A server power supply, 80×195×40 mm, slides into a bay and needs a cover for its tray. Datum: lower left front corner; x right, y back, z up.

- Close the top, left side and rear. The tray has the floor, front and a right wall at x 79–80. It also has a left flange at x 1–2, up to z 15, and two ears at the front: the left at x 1–2, up to y 21 and z 36.5, and the right at x 78–79, up to y 11.5 and z 29.
- Tray threads, M3, at x 1: (y 17, z 9), (17, 31), (185, 10). Tray screw holes in the right wall: (75, 34), (180, 34).
- A fan fills x 2.5–42.5, y 1–29 over the full height; screw heads behind it reach y 32 at x 38.5.
- The mains inlet's body spans x 47.5–67.5 in the 1 mm front, top at z 33.75; the front is open above it.
- A bay key, 5 wide, 4 deep and 10 long, enters the top at the rear, centred x 26.5.
- A circuit board leaves under the rear face, top at z 5.6.
- 2.8 l/s of air enters through the rear.
- Outer faces must slide. 200,000 a year.

Top, left wall and rear grille fold from one 1 mm galvanised sheet, made in a progressive die with the burr inside. The top is cut away round the fan, which is as high as the case.

On the right a rim tucks inside the tray's wall and carries two drawn, tapped collars, so both right-hand screws go in from outside. On the left, 120° countersinks 5.2 mm across sink the heads 0.64 mm, within the sheet; a 90° head of that size would need 1.1 mm.

A lip folds down at the front to close the inlet's opening and share the push of a plug. The rear has 48 square holes of 4.8 mm at 6 mm pitch: 1,095 mm² open, with 1.2 mm webs. It stops at z = 7, which leaves 1.4 mm over the board. The key notch is 6 mm wide and 11 long, with a 10 mm mouth to lead the key in.

CAD program (CadQuery, mm):

```python
"""Cover."""

import cadquery as cq

WIDTH, LENGTH, HEIGHT = 80, 195, 40
SHEET, BEND_R = 1, 0.8
OUTER_R = BEND_R + SHEET
RELIEF = 1  # width of a bend relief
CLEAR = OUTER_R + SHEET  # from an outer face to the end of a relief
PLAY = 0.2
FAN_BAY = (43, 29.5)  # the fan is as high as the case, so top and floor are cut away round it
SCREW_BAY = (35, 32)  # room for the screw heads behind the fan
KEY_X, KEY_W, KEY_MOUTH, KEY_DEPTH, KEY_Z = 26.5, 6, 10, 11, 35  # notch against wrong-way insertion
FAN_WALL_TOP = 35.3
LEFT_RIM, RIGHT_RIM = 15, 29.5  # edges of the flanges inside the walls
LEFT_SCREWS = [(17, 9), (17, 31)]  # (y, z) of the tray's two front threads
RIGHT_SCREWS, REAR_SCREW = [(y, 34) for y in (75, 180)], (185, 10)
M3 = 3
M3_CLEAR = 3.2
COLLAR_H = 1
SINK_D = 5.2
SINK_CONE = 120
VENT, VENT_PITCH, GRILLE_Z = 4.8, 6, 7  # inner end grille
VENTS = [(WIDTH / 2 + VENT_PITCH * (i - 5.5), 11.5 + VENT_PITCH * j) for i in range(12) for j in range(4)]
MID_Z = HEIGHT / 2
INLET_X = 57.5
INLET_CUT = (20, 27.5)
INLET_L, INLET_R = INLET_X - INLET_CUT[0] / 2, INLET_X + INLET_CUT[0] / 2
LIP_X, LIP_Z = (INLET_L + 0.5, INLET_R - PLAY), MID_Z + INLET_CUT[1] / 2
RIGHT_BEND = WIDTH - OUTER_R
TOP_BEND = HEIGHT - OUTER_R
REAR_BEND = LENGTH - OUTER_R
PANEL_X = WIDTH - SHEET - PLAY
RIM_BEND, RIM_Y = RIGHT_BEND - SHEET, (10, LENGTH - CLEAR)
GRILLE_BEND_X = (CLEAR, RIM_BEND - SHEET)
TOP_FAN = [(OUTER_R, FAN_BAY[1]), (SCREW_BAY[0], FAN_BAY[1], 0.5), (SCREW_BAY[0], SCREW_BAY[1], 0.5), (FAN_BAY[0], SCREW_BAY[1], 0.5), (FAN_BAY[0], 0, 0.5),
           (LIP_X[0] - RELIEF, 0, 0.5), (LIP_X[0] - RELIEF, CLEAR), (LIP_X[0], CLEAR), (LIP_X[0], OUTER_R)]
TOP_LIGHTS = [(LIP_X[1], OUTER_R), (LIP_X[1], CLEAR), (LIP_X[1] + RELIEF, CLEAR), (LIP_X[1] + RELIEF, 0, 0.5), (WIDTH - SHEET, 0, 1.5), (WIDTH - SHEET, RIM_Y[0] - RELIEF, 0.5),
              (RIM_BEND - SHEET, RIM_Y[0] - RELIEF), (RIM_BEND - SHEET, RIM_Y[0]), (RIM_BEND, RIM_Y[0])]
TOP_RIGHT = [(RIM_BEND, RIM_Y[1]), (GRILLE_BEND_X[1], RIM_Y[1]), (GRILLE_BEND_X[1], REAR_BEND)]
TOP_KEY = [(KEY_X + KEY_MOUTH / 2, REAR_BEND), (KEY_X + KEY_W / 2, REAR_BEND - 3, 2), (KEY_X + KEY_W / 2, LENGTH - KEY_DEPTH, 1.5),
           (KEY_X - KEY_W / 2, LENGTH - KEY_DEPTH, 1.5), (KEY_X - KEY_W / 2, REAR_BEND - 3, 2), (KEY_X - KEY_MOUTH / 2, REAR_BEND)]
TOP_LEFT = [(GRILLE_BEND_X[0], REAR_BEND), (GRILLE_BEND_X[0], RIM_Y[1]), (OUTER_R, RIM_Y[1])]
LIP = [(LIP_X[0], TOP_BEND), (LIP_X[0], LIP_Z, 0.5), (LIP_X[1], LIP_Z, 0.5), (LIP_X[1], TOP_BEND)]
RIM = [(RIM_Y[0], TOP_BEND), (RIM_Y[0], RIGHT_RIM, 1), (RIM_Y[1], RIGHT_RIM, 1), (RIM_Y[1], TOP_BEND)]
GRILLE = [(GRILLE_BEND_X[1], TOP_BEND), (GRILLE_BEND_X[1], HEIGHT - CLEAR), (PANEL_X, HEIGHT - CLEAR, 0.5), (PANEL_X, GRILLE_Z, 1),
          (2 * SHEET + PLAY, GRILLE_Z, 1), (2 * SHEET + PLAY, LEFT_RIM + 1), (GRILLE_BEND_X[0], LEFT_RIM + 2), (GRILLE_BEND_X[0], TOP_BEND)]
GRILLE_KEY = [(KEY_X - KEY_MOUTH / 2, TOP_BEND), (KEY_X - KEY_MOUTH / 2, KEY_Z, 1), (KEY_X + KEY_MOUTH / 2, KEY_Z, 1), (KEY_X + KEY_MOUTH / 2, TOP_BEND)]
LEFT_WALL = [(RIM_Y[1], TOP_BEND), (RIM_Y[1], HEIGHT - CLEAR), (LENGTH, HEIGHT - CLEAR, 0.5), (LENGTH, 0, 1), (OUTER_R, 0, 1), (OUTER_R, FAN_WALL_TOP, 1),
             (FAN_BAY[1], FAN_WALL_TOP, 0.5), (FAN_BAY[1], TOP_BEND)]


def outline(corners):
    """A face from corners, rounded where they have a radius."""
    points = [c[:2] for c in corners]
    face = cq.Sketch().polygon([*points, points[0]])
    for u, v, r in (c for c in corners if len(c) == 3):
        face = face.reset().vertices(cq.selectors.NearestToPointSelector((u, v, 0))).fillet(r)
    return face.reset()


def bend(start, end, u, v, r=BEND_R, t=SHEET):
    """A right-angle bend about the line from start to end, between the faces that look along u and v."""
    start, end = cq.Vector(*start), cq.Vector(*end)
    plane = cq.Plane(origin=(start + end) * 0.5, xDir=cq.Vector(*u), normal=cq.Vector(*u).cross(cq.Vector(*v)))
    mid = 0.5 ** 0.5
    return (
        cq.Workplane(plane)
        .moveTo(r, 0)
        .lineTo(r + t, 0)
        .threePointArc(((r + t) * mid, (r + t) * mid), (0, r + t))
        .lineTo(0, r)
        .threePointArc((r * mid, r * mid), (r, 0))
        .close()
        .extrude((end - start).Length / 2, both=True)
    )


top = (
    cq.Workplane("XY", origin=(0, 0, HEIGHT))
    .placeSketch(outline(TOP_FAN + TOP_LIGHTS + TOP_RIGHT + TOP_KEY + TOP_LEFT))
    .extrude(-SHEET)
)

# lip over the inlet
lip = cq.Workplane("XZ").placeSketch(outline(LIP)).extrude(-SHEET)

# air inlet
vents = (
    cq.Workplane("XZ", origin=(0, LENGTH, 0))
    .pushPoints(VENTS)
    .rect(VENT, VENT)
    .extrude(SHEET)
    .edges("|Y")
    .fillet(0.5)
)
grille = (
    cq.Workplane("XZ", origin=(0, LENGTH, 0))
    .placeSketch(outline(GRILLE + GRILLE_KEY))
    .extrude(SHEET)
    .cut(vents)
)

left_wall = (
    cq.Workplane("YZ")
    .placeSketch(outline(LEFT_WALL))
    .extrude(SHEET)
    .copyWorkplane(cq.Workplane("ZY"))
    .pushPoints([(z, y) for y, z in [*LEFT_SCREWS, REAR_SCREW]])
    .cskHole(M3_CLEAR, SINK_D, SINK_CONE, SHEET)
)

# inside the tray's right wall
rim = (
    cq.Workplane("YZ", origin=(WIDTH - SHEET, 0, 0))
    .placeSketch(outline(RIM))
    .extrude(-SHEET)
    .pushPoints(RIGHT_SCREWS)
    .circle((M3 + SHEET) / 2)
    .extrude(-(SHEET + COLLAR_H))
    .pushPoints(RIGHT_SCREWS)
    .hole(M3, SHEET + COLLAR_H)
)

cover = (
    top
    .union(bend((LIP_X[0], OUTER_R, TOP_BEND), (LIP_X[1], OUTER_R, TOP_BEND), (0, -1, 0), (0, 0, 1)))
    .union(bend((OUTER_R, FAN_BAY[1], TOP_BEND), (OUTER_R, RIM_Y[1], TOP_BEND), (-1, 0, 0), (0, 0, 1)))
    .union(bend((RIM_BEND, RIM_Y[0], TOP_BEND), (RIM_BEND, RIM_Y[1], TOP_BEND), (1, 0, 0), (0, 0, 1)))
)
for x0, x1 in ((GRILLE_BEND_X[0], KEY_X - KEY_MOUTH / 2), (KEY_X + KEY_MOUTH / 2, GRILLE_BEND_X[1])):
    cover = cover.union(bend((x0, REAR_BEND, TOP_BEND), (x1, REAR_BEND, TOP_BEND), (0, 1, 0), (0, 0, 1)))

result = cover.union(lip).union(grille).union(left_wall).union(rim)
```
